- Drives or returns the toothed belt of a linear axis.
- Belt: round teeth, 3 mm pitch, 20 wide, pitch line 0.38 above the tooth lands. One turn must move it 90 mm.
- Shaft: hollow steel with a ground seat 21.05 in diameter and 21 long, and a 0.3 chamfer at each end. A loose side flange lies against each end of the seat.
- Torque 5.4 N m both ways, at up to 1,330 rpm.
- Dry indoor use with some dust; the teeth must outlast several belts.
- 3,000 a year. The shop cuts no gears.

Ninety millimetres a turn at 3 mm pitch means 30 teeth, with an outside diameter of 27.9. As we cut no gears, I buy 6061-T6 bar with the teeth already on it and turn slices 21 long, which leaves the 20 belt 1 mm between the flanges.

The slice is held on its tooth tips while the bore is reamed, so the teeth run true. The grooves are round and 1.28 deep, with tips rounded 0.3 to spare the belt. Hard anodising guards them against wear. The bore is plugged meanwhile, as a coat 0.05 thick would narrow it by about 0.05 and double the press.

The bore is 21 H7, which makes a press fit of up to 0.05 and needs no key. About 2.2 mm of metal remains under the grooves. Even on a rigid shaft the fit would stretch it to no more than 0.05 / 21 × 69,000 = 164 MPa, below yield. The grip, estimated at 17 N m at its loosest, is still to be tested.

The part in CadQuery (millimetres):

```python
"""Pulley."""

import math
import cadquery as cq

BELT_PITCH = 3
BELT_LAND = 0.38
PULLEY_TEETH = 30
LEAD = PULLEY_TEETH * BELT_PITCH
PITCH_R = LEAD / (2 * math.pi)
PULLEY_D, PULLEY_FACE = 2 * (PITCH_R - BELT_LAND), 21
GROOVE_DEPTH, GROOVE_R, GROOVE_FLANK, TOOTH_R = 1.28, 0.88, 9, 0.3  # the round 3M groove, with rounded tips
PULLEY_BORE = 21
PULLEY_CHAMFER = 0.3


def pulley_groove():
    """One belt groove, its flanks run out past the rim."""
    flank = math.radians(GROOVE_FLANK)
    foot = (GROOVE_R - GROOVE_DEPTH - GROOVE_R * math.sin(flank), GROOVE_R * math.cos(flank))
    mouth = (TOOTH_R, foot[1] + (TOOTH_R - foot[0]) * math.tan(flank))
    return (
        cq.Workplane("XY", origin=(0, 0, -PULLEY_FACE / 2))
        .moveTo(*foot)
        .lineTo(*mouth)
        .lineTo(mouth[0], -mouth[1])
        .lineTo(foot[0], -foot[1])
        .threePointArc((-GROOVE_DEPTH, 0), foot)
        .close()
        .extrude(PULLEY_FACE)
        .val()
    )


groove = pulley_groove()
pulley = (
    cq.Workplane("XY")
    .cylinder(PULLEY_FACE, PULLEY_D / 2)
    .polarArray(PULLEY_D / 2, 0, 360, PULLEY_TEETH)
    .cutEach(lambda loc: groove.moved(loc))
)
pulley = (
    pulley.edges("|Z")
    .filter(lambda e: math.hypot(e.Center().x, e.Center().y) > PULLEY_D / 2 - TOOTH_R)
    .fillet(TOOTH_R)
)
pulley = (
    pulley.faces(">Z")
    .workplane(origin=(0, 0, 0))
    .hole(PULLEY_BORE)
    .edges("%CIRCLE")
    .filter(lambda e: abs(e.radius() - PULLEY_BORE / 2) < 0.01)
    .chamfer(PULLEY_CHAMFER)
)

result = pulley
```
